A small block holds a position switch's lug clear of the rail on an air cylinder. Datum: the outer face of the rail's two lips; plus is outward.
- Rail: 8 mm wide; slot 4.3 mm wide between lips 1.1 mm thick, their edges rounded at 0.2 mm
- A nut's neck, Ø4, rises through the slot to +3.4 mm and must not touch the washer or lug above.
- An M3 screw with a Ø7 washer clamps lug and block down with up to 1 kN.
- The block must not turn as the screw is tightened, and must lift straight off.
- Stay within the rail's width, and within 10 mm along it.
- Indoors, some oil mist, 5 to 60 °C
- Two per cylinder: 40,000 a year

At 40,000 a year, with keys and a hole to form, the block is injection moulded. It is PA6-GF30, as the glass helps it keep its height under the screw.

The height is 4 mm, so the nut's neck ends 0.6 mm below the top and the clamp force goes through the block. The Ø4.2 hole clears the neck.

Two tabs on the underside, 4 mm wide and 0.8 mm deep, drop into the slot and stop the block from turning. They are shallower than the lips, so they never reach the nut's head.

The footprint is 7.5 × 6.5 mm. It rests on the lips over two strips of 7.5 × 0.9 mm, which bear 74 MPa at 1 kN, so the screw needs a light hand. The outer walls, tabs and notches have 1° of draft, and the mould parts at the face that stands on the rail.

CAD program (build123d, mm):

```python
"""Switch spacer. Stands on the rail's lips at z = 0, with the rail along X."""

from build123d import *

RAIL_GAP = 4.3
SPACER_L, SPACER_W, SPACER_H, SPACER_HOLE, SPACER_CHAMFER = 7.5, 6.5, 4, 4.2, 0.5
NOTCH_W, NOTCH_DEEP, NOTCH_FLOOR, NOTCH_R = 2.6, 0.5, 1.2, 0.3
TAB_L, TAB_W, TAB_H = 1.4, RAIL_GAP - 0.3, 0.8  # two tabs key the spacer in the rail
MOULD_DRAFT = 1

with BuildPart() as spacer:
    with BuildSketch():
        Rectangle(SPACER_L, SPACER_W)
    extrude(amount=SPACER_H, taper=MOULD_DRAFT)
    chamfer(spacer.edges().group_by(Axis.Z)[-1].filter_by(Axis.X), SPACER_CHAMFER)
    with BuildPart(mode=Mode.SUBTRACT) as notches:
        with BuildSketch(Plane.XY.offset(NOTCH_FLOOR)), GridLocations(SPACER_L, 0, 2, 1):
            Rectangle(2 * NOTCH_DEEP, NOTCH_W)
        extrude(amount=SPACER_H, taper=-MOULD_DRAFT)
        fillet(notches.edges(), NOTCH_R)
    with BuildSketch(), GridLocations(SPACER_L - TAB_L, 0, 2, 1):
        Rectangle(TAB_L, TAB_W)
    extrude(amount=TAB_H, dir=(0, 0, -1), taper=MOULD_DRAFT)
    Hole(SPACER_HOLE / 2)

result = spacer.part
```
